Under a gasketed cover, which shuts off its shaft, screw and grommet holes, the shield seals the rear of a servo motor's housing to IP64, carries the rear bearing and holds the speed sensor; 5,000 a year. From the housing's end face as datum, it enters a 133 H7 counterbore, 7.5 mm deep, and is clamped by four M6 rods on a 112 mm square, 5 kN each, reaching 10.5 mm behind; the 47 × 14 mm bearing lies 1 to 15 mm in front, slides against a 2.2 mm spring and carries 177 N. Seen from behind, the sensor's 78 mm flange seats at 4 mm, under three M3 screws on an 87 mm circle, one lowest; the cover, 134 mm square inside, with a 20 mm pad 63 mm left of the axis, takes M4 screws at 28 mm on the rods' square; a grommet (12 mm hole, 1.5 mm wall) sits 18 mm right and 47 mm up.

So many seats on one plate call for a casting: A380, die-cast, with only the seats, threads and joint faces machined.

A 7 mm pilot, 133 j6, centres the shield. Its groove, 1.5 mm deep, squeezes a 2 mm O-ring by a quarter. The bearing's hub reaches 16 mm forward, tied to the pilot by six 3 mm ribs over a 4.5 mm web. The bore is 47.02 mm, so the bearing can slide.

Each corner post serves twice: the rod screws in from the front, the cover's screw from the rear. Both holes are blind, with 4.4 mm of metal between them, so nothing leaks through. The rod engages about 9 mm of thread; 5 kN over that cylinder is about 30 MPa. An O-ring counterbore round each rod seals its channel.

A turned recess, 2.5 mm deep, centres the sensor. A notch in the plate's edge takes the cover's pad, so the cover fits one way only.

The model, in CadQuery:

```python
"""Rear shield."""

import math
import cadquery as cq

STOCK = 0.5  # left on die castings for machining
CORE_DRAFT, RIB_DRAFT = 2.0, 3.0
ROOT_R, POCKET_R = 1, 3  # inside corners of castings
LEAD_IN, BREAK = 0.5, 0.3  # chamfers
SLIP = 0.04
FACE_CORD, FACE_SEAT = 1.5, 1.15  # O-rings between faces that are screwed tight: their cord, and the depth of their counterbores
PITCH = {2.5: 0.45, 3: 0.5, 4: 0.7, 6: 1.0, 8: 1.25}
BODY, BODY_R = 140, 20
HOUSING_AT, HOUSING_L = 58, 146
REAR_AT = HOUSING_AT + HOUSING_L
TIE_PITCH = 112
TIE_D = 6
PILOT_D = 133
PILOT_L = 7
O_RING_D = 130
O_GROOVE_Z, O_GROOVE_W = 2.2, 2.65
TIE_RING_D = 9
FLANGE_CORNERS = 186
RIB_T = 3
REAR_BEARING, REAR_BEARING_AT = (20, 47, 14), 189  # 6204
WAVE_HIGH = 2.2
SHIELD, SHIELD_T, SHIELD_BORE, SHIELD_HOLE = 133, 4, 120, 28
REAR_HUB_D, REAR_HUB_L = 56, 16
SHIELD_RIBS, FIRST_RIB = 6, 40
POST_D, POST_H, TIE_THREAD_L = 13, 28, 12
SEAT_RING_D, SEAT_H = 84, 2.5
CLAMP_CIRCLE = 87
CLAMP_BOSS_D = 9
THIRDS_FROM = 30  # angle of the first of the sensor's three screws
GROMMET_HOLE = 12
GROMMET_PANEL = 1.5
GROMMET_HEIGHT, GROMMET_SEAT_D = 47, 17
COVER_SCREW = 4
PLUG_PAD_W = 20
PLUG_PAD_T = 7.5
CARRIER_FLANGE_D = 78
FEEDBACK_SCREW = 3
ELBOW_Y = 18


def slope(length, angle=CORE_DRAFT):
    """What a drafted face gives way over that length."""
    return length * math.tan(math.radians(angle))


def turned(*points):
    """A round shape, through the (diameter, z) points of its half section."""
    return (
        cq.Workplane("XZ")
        .polyline([(d / 2, z) for d, z in points])
        .close()
        .revolve(360, (0, 0, 0), (0, 1, 0))
    )


def tap_drill(d):
    return round(d - PITCH[d] + 0.001, 1) if d > 2.5 else d - PITCH[d]


def drilled_depth(d, depth):
    return depth + 2 * PITCH[d]


def pockets(ribs, inner, outer, depth):
    """What is cored out between radial ribs, from z = 0 up."""
    mouths = (
        cq.Sketch()
        .circle(outer / 2)
        .circle(inner / 2, mode="s")
        .parray(outer / 2, 0, 360, ribs)
        .rect(outer, RIB_T, mode="s")
        .reset()
        .vertices()
        .fillet(POCKET_R)
        .reset()
    )
    return (
        cq.Workplane("XY")
        .placeSketch(mouths)
        .extrude(depth, taper=RIB_DRAFT)
        .faces(">Z")
        .edges()
        .fillet(ROOT_R)
    )


WASHER_SEAT = REAR_BEARING_AT + REAR_BEARING[2] + WAVE_HIGH - REAR_AT
COVER_THREAD_L = 8.2


def rear_shield_casting():
    rim = PILOT_D + 2 * STOCK
    hub = REAR_HUB_D + 2 * slope(REAR_HUB_L - PILOT_L)

    plate = (
        cq.Sketch()
        .rect(SHIELD, SHIELD)
        .vertices()
        .fillet(BODY_R - (BODY - SHIELD) / 2)
        .reset()
        .push([(-SHIELD / 2, 0)])  # notch that clocks the cover by its plug pad
        .rect(PLUG_PAD_T + 1, PLUG_PAD_W + 1, mode="s")
        .reset()
        .vertices()
        .filter(lambda v: abs(v.Y) < PLUG_PAD_W and v.X > 1 - SHIELD / 2)
        .fillet(ROOT_R)
        .reset()
    )
    casting = (
        cq.Workplane("XY", origin=(0, 0, -STOCK))
        .placeSketch(plate)
        .extrude(SHIELD_T + STOCK, taper=CORE_DRAFT)
    )

    # ring and bosses that hold the tacho carrier; posts for tie rods and cover
    ring = (
        cq.Sketch()
        .circle(SEAT_RING_D / 2)
        .parray(CLAMP_CIRCLE / 2, THIRDS_FROM, 360, 3)
        .circle(CLAMP_BOSS_D / 2)
        .reset()
        .clean()
        .vertices()
        .filter(lambda v: abs(v.Y) > 1 and math.hypot(v.X, v.Y) < SEAT_RING_D / 2 + 0.1)
        .fillet(POCKET_R)
        .reset()
    )
    seat_ring = (
        cq.Workplane("XY", origin=(0, 0, SHIELD_T))
        .placeSketch(ring)
        .extrude(SEAT_H + STOCK, taper=5)
    )
    post = cq.Solid.makeCone(POST_D / 2, POST_D / 2 - slope(POST_H, 1.5), POST_H - SHIELD_T + STOCK)
    posts = (
        cq.Workplane("XY", origin=(0, 0, SHIELD_T))
        .rarray(TIE_PITCH, TIE_PITCH, 2, 2)
        .eachpoint(lambda loc: post.moved(loc), True)
    )
    casting = casting.union(seat_ring).union(posts)
    floor = casting.faces("|Z").filter(lambda f: abs(f.Center().z - SHIELD_T) < 0.01).val()
    roots = [edge for wire in floor.innerWires() for edge in wire.Edges()]
    casting = casting.newObject(roots).fillet(ROOT_R)

    # pilot, bearing hub and the ribs between them
    pilot_and_hub = (
        turned((0, -STOCK), (rim + 2 * slope(PILOT_L), -STOCK), (rim, -PILOT_L),
               (hub, -PILOT_L), (REAR_HUB_D, -REAR_HUB_L), (0, -REAR_HUB_L))
        .edges("%CIRCLE")
        .filter(lambda e: e.radius() < hub / 2 + 1)
        .fillet(ROOT_R)
    )
    cores = (
        pockets(SHIELD_RIBS, hub + 2.4 * ROOT_R, SHIELD_BORE, PILOT_L - STOCK)
        .rotate((0, 0, 0), (0, 0, 1), FIRST_RIB)
        .translate((0, 0, -PILOT_L))
    )
    return casting.union(pilot_and_hub).cut(cores)


# the pilot with its O-ring groove, from the joint face to the lead-in
GROOVE_END = O_GROOVE_Z + O_GROOVE_W
PILOT = [
    (PILOT_D, 0), (PILOT_D, -O_GROOVE_Z), (O_RING_D, -O_GROOVE_Z), (O_RING_D, -GROOVE_END), (PILOT_D, -GROOVE_END),
    (PILOT_D, LEAD_IN - PILOT_L), (PILOT_D - 2 * LEAD_IN, -PILOT_L),
]
REAR_SEAT = [
    (REAR_BEARING[1] + 2 * LEAD_IN, -REAR_HUB_L), (REAR_BEARING[1] + SLIP / 2, LEAD_IN - REAR_HUB_L),  # lead-in
    (REAR_BEARING[1] + SLIP / 2, WASHER_SEAT), (SHIELD_HOLE, WASHER_SEAT),  # sliding seat, and the wave washer's floor
    (SHIELD_HOLE, SHIELD_T + 1),
]
CARRIER_SEAT = [
    (CARRIER_FLANGE_D + 2 * BREAK, SHIELD_T + SEAT_H), (CARRIER_FLANGE_D, SHIELD_T + SEAT_H - BREAK),  # lead-in
    (CARRIER_FLANGE_D, SHIELD_T),
]

out, seat = FLANGE_CORNERS, SHIELD_T + SEAT_H
shield = (
    rear_shield_casting()
    .cut(turned((out, 0), *PILOT, (out, -PILOT_L)))
    .cut(turned((0, -REAR_HUB_L), *REAR_SEAT, (0, SHIELD_T + 1)))
    .cut(turned((0, SHIELD_T), (0, seat + 1), (SHIELD_BORE, seat + 1), (SHIELD_BORE, seat), *CARRIER_SEAT))
    .cut(cq.Workplane("XY", origin=(0, 0, POST_H)).rect(BODY, BODY).extrude(2 * STOCK))
)

# tie rod threads and their O-ring seats, from the joint face
shield = (
    shield.copyWorkplane(cq.Workplane("YX"))
    .rarray(TIE_PITCH, TIE_PITCH, 2, 2)
    .cboreHole(tap_drill(TIE_D), TIE_D, TIE_THREAD_L, drilled_depth(TIE_D, TIE_THREAD_L))
    .rarray(TIE_PITCH, TIE_PITCH, 2, 2)
    .hole(TIE_RING_D + 2 * FACE_CORD, FACE_SEAT)
)

# cover threads in the posts, and the holes for the sensor's screws
shield = (
    shield.copyWorkplane(cq.Workplane("XY", origin=(0, 0, POST_H)))
    .rarray(TIE_PITCH, TIE_PITCH, 2, 2)
    .cboreHole(tap_drill(COVER_SCREW), COVER_SCREW, COVER_THREAD_L, drilled_depth(COVER_SCREW, COVER_THREAD_L))
    .polarArray(CLAMP_CIRCLE / 2, THIRDS_FROM, 360, 3)
    .hole(FEEDBACK_SCREW)
)

# grommet
shield = (
    shield.copyWorkplane(cq.Workplane("XY", origin=(0, 0, seat)))
    .pushPoints([(ELBOW_Y, GROMMET_HEIGHT)])
    .cboreHole(GROMMET_HOLE, GROMMET_SEAT_D, seat + STOCK - GROMMET_PANEL)
)

result = shield
```
